The top cymbal of a hi-hat hangs on this part, which rides on a 6 mm pull rod; 20,000 a year. Heights run from its lower end.

- Cymbal: 12.7 mm hole, up to 1.2 kg, held between two cushions 12.5 high with 12.4 mm bores.
- Below the lower cushion: a hand nut, M10 × 1, 10 high. It comes off to change the cymbal, and must tighten firmly however loosely the cymbal is held.
- Above the upper cushion: two M12 × 1 nuts, 5 high, which set the squeeze and lock each other.
- On top, from 49 up: the head that clamps the rod, with an M10 × 1 socket 8.5 deep. It is fixed for good.

A stamp presses 300 N through head and nuts onto the cymbal. The cymbal's edge must not wear on a thread.

Everything but the rod threads onto this part or slides over it, so it is a stepped tube: 12 mm in the middle, which passes the 12.7 mm hole, and 10 mm at both ends.

The steps are the point. The bottom nut tightens on the shoulder at 10 and the head on the one at 49, so neither depends on the cymbal's squeeze. The M12 thread runs only from 27 to 49. Below it the stem is plain, and there the cymbal sits, from 22.5 up.

The bore is 6.3 for the rod. Reliefs 1.6 wide and 8.6 across let both end threads run out before the shoulders. They are the weakest section, yet 300 N on 27 mm² is only 11 MPa.

Three threads, two shoulders and a through bore make it a turned part, from free-cutting bright bar. Nickel plating protects it.

CAD program (OpenSCAD, mm):

```openscad
// Clutch stem.

$fn = 96;

GUIDE_D = 6.3;
BOTTOM_NUT_H = 10;
STEM_D = 12;
STEM_L = 49;
// both ends M10 x 1: head and bottom nut tighten on shoulders
STEM_END_D = 10;
STEM_NECK = 8;
RELIEF_D = 8.6;
RELIEF_W = 1.6;

r = STEM_D / 2;
end = STEM_END_D / 2;
relief = RELIEF_D / 2;
top = STEM_L + STEM_NECK;

module stem() {
    rotate_extrude()
        polygon([
            [GUIDE_D / 2, 0],
            [end - 0.7, 0],
            [end, 0.7],
            [end, BOTTOM_NUT_H - RELIEF_W],
            [relief, BOTTOM_NUT_H - RELIEF_W],
            [relief, BOTTOM_NUT_H],
            [r, BOTTOM_NUT_H],
            [r, STEM_L - 0.5],
            [r - 0.5, STEM_L],
            [relief, STEM_L],
            [relief, STEM_L + RELIEF_W],
            [end, STEM_L + RELIEF_W],
            [end, top - 0.7],
            [end - 0.7, top],
            [GUIDE_D / 2, top],
        ]);
}

stem();
```
